Behind this cover lie the fuse, trimmers and plugs of a laboratory machine. A technician takes it off with a screwdriver; otherwise it keeps fingers out and lets warm air escape.
- It lies on the outside of a round column, radius 184 mm.
- The window to be covered spans 58° of the column and runs from 95 to 275 mm above the base.
- The column has M3 nuts 32° to either side of the window's middle, at heights of 110 and 260 mm.
- A switch below ends at a height of 78 mm, and a motor hood above begins at 295 mm.
- Air needs at least 1,200 mm² of opening low down and as much higher up. No opening may be wider than 5 mm.
- No load but a hand's push. Wiped daily with 70% ethanol, 10 to 40 °C.
- Quantity: 150 a year.

To lie close on the column, the cover is rolled to the column's own radius of 184 mm on its inner side. It is 1.5 mm steel sheet, laser-cut, rolled and powder coated.

It is 200 mm high, from 85 to 285 mm above the base, so it laps the window by 10 mm at top and bottom and stays clear of switch and hood. The curve spans 68°, and 8 mm at each end stays straight. These ends stand off the column by only 8² / (2 x 184) = 0.17 mm. With 5° more of curve than the window at each side, the cover laps it there by 24 mm, which leaves room for the screws.

Air passes through two rows of nine upright slots, each 4 x 40 mm. A row has 9 x 160 = 1,440 mm². The rows are 110 mm apart in height, so cool air can enter below and warm air leave above. A finger can't pass 4 mm.

The four screw holes are 4 mm for M3, which takes up small errors in the rolled curve.

CAD program (FreeCAD, mm):

```python
"""Service cover."""

import FreeCAD as App
import Part
from FreeCAD import Vector

SHEET = 1.5
COLUMN_R = 184
SERVICE_Z = 185
SERVICE_H = 200
SERVICE_ARC = 68
SERVICE_END = 8
SERVICE_SCREWS = [(180 + a, SERVICE_Z + z) for a in (-32, 32) for z in (-75, 75)]
VENT, VENTS = (4, 40), [(180 + a, SERVICE_Z + z) for a in range(-20, 21, 5) for z in (-55, 55)]
EAST = App.Rotation(Vector(0, 1, 0), 90)


def on_column(r, places):
    """Places round the column, as (direction, level), that look outward."""
    return [
        App.Placement(Vector(0, 0, 0), App.Rotation(Vector(0, 0, 1), angle)) * App.Placement(Vector(r, 0, z), EAST)
        for angle, z in places
    ]


def service_side(r):
    """One side of the bent sheet: a flat, the bend at radius r, and a flat."""
    z = SERVICE_Z - SERVICE_H / 2
    first = App.Rotation(Vector(0, 0, 1), 180 - SERVICE_ARC / 2)
    last = App.Rotation(Vector(0, 0, 1), 180 + SERVICE_ARC / 2)
    start, end = first.multVec(Vector(r, -SERVICE_END, z)), last.multVec(Vector(r, SERVICE_END, z))
    bend_start, bend_end = first.multVec(Vector(r, 0, z)), last.multVec(Vector(r, 0, z))
    edges = [
        Part.LineSegment(start, bend_start).toShape(),
        Part.Arc(bend_start, Vector(-r, 0, z), bend_end).toShape(),
        Part.LineSegment(bend_end, end).toShape(),
    ]
    return start, end, edges


inner_start, inner_end, inner = service_side(COLUMN_R)
outer_start, outer_end, outer = service_side(COLUMN_R + SHEET)
end_edge = Part.LineSegment(inner_end, outer_end).toShape()
start_edge = Part.LineSegment(outer_start, inner_start).toShape()
section = Part.Face(Part.Wire(inner + [end_edge] + outer[::-1] + [start_edge]))
cover = section.extrude(Vector(0, 0, SERVICE_H))

vent = Part.makeBox(VENT[1], VENT[0], 10, Vector(-VENT[1] / 2, -VENT[0] / 2, -5))
screw = Part.makeCylinder(4 / 2, 3 * SHEET, Vector(0, 0, -2 * SHEET))
cuts = [vent.transformed(place.toMatrix()) for place in on_column(COLUMN_R, VENTS)]
cuts += [screw.transformed(place.toMatrix()) for place in on_column(COLUMN_R + SHEET, SERVICE_SCREWS)]

result = cover.cut(cuts)
Part.show(result)
```
